- A small drawer passes parts from a robot's side of a guard to a person. This part covers the drawer just behind the guard, so that its well is never open to both at once.
- Datum: the guard panel's back face, positive toward the robot; the panel is 1.5 mm thick.
- The well is 97.7 mm long inside. With the drawer shut it lies from 107.5 to 205.2, and must be wholly open from above there.
- The drawer runs 200 mm toward the person.
- It rests on two upright side walls, level with each other and 282 mm apart over their outsides. They stand against the panel.
- No load but a dropped part. Oil mist.
- 100 a year.

Only one size is really free here: how far the cover reaches from the panel. When the well's front edge comes out at the panel's outer face, its rear edge is 97.7 - 1.5 = 96.2 mm behind the back face. A shorter cover would leave a way through. Beyond 107.5 mm it would hide part of the shut drawer's well from the robot. I take 105 mm, which overlaps by 8.8 and leaves the well clear by 2.5.

Across, it spans both side walls to their outsides, 282 mm, so it can be welded along them and to the panel. A flat rectangle of 2.28 mm DC01, laser-cut, is stiff enough over that span with three edges held, and needs no folds.

CAD program (build123d, mm):

```python
"""Sample roof."""

from build123d import *

SKIN = 2.28
DOOR_T = 3.04
TRACK_W = 19
SAMPLE_W = 238
SAMPLE_ROOF = 105
SLEEVE_HALF = SAMPLE_W / 2 + TRACK_W + DOOR_T
CORNER = (Align.MIN, Align.MIN, Align.MIN)


def block(xs, ys, zs, mode=Mode.ADD):
    with Locations((min(xs), min(ys), min(zs))):
        Box(*(abs(b - a) for a, b in (xs, ys, zs)), align=CORNER, mode=mode)


with BuildPart() as roof:
    block((-SLEEVE_HALF, SLEEVE_HALF), (0, SAMPLE_ROOF), (0, SKIN))

result = roof.part
```
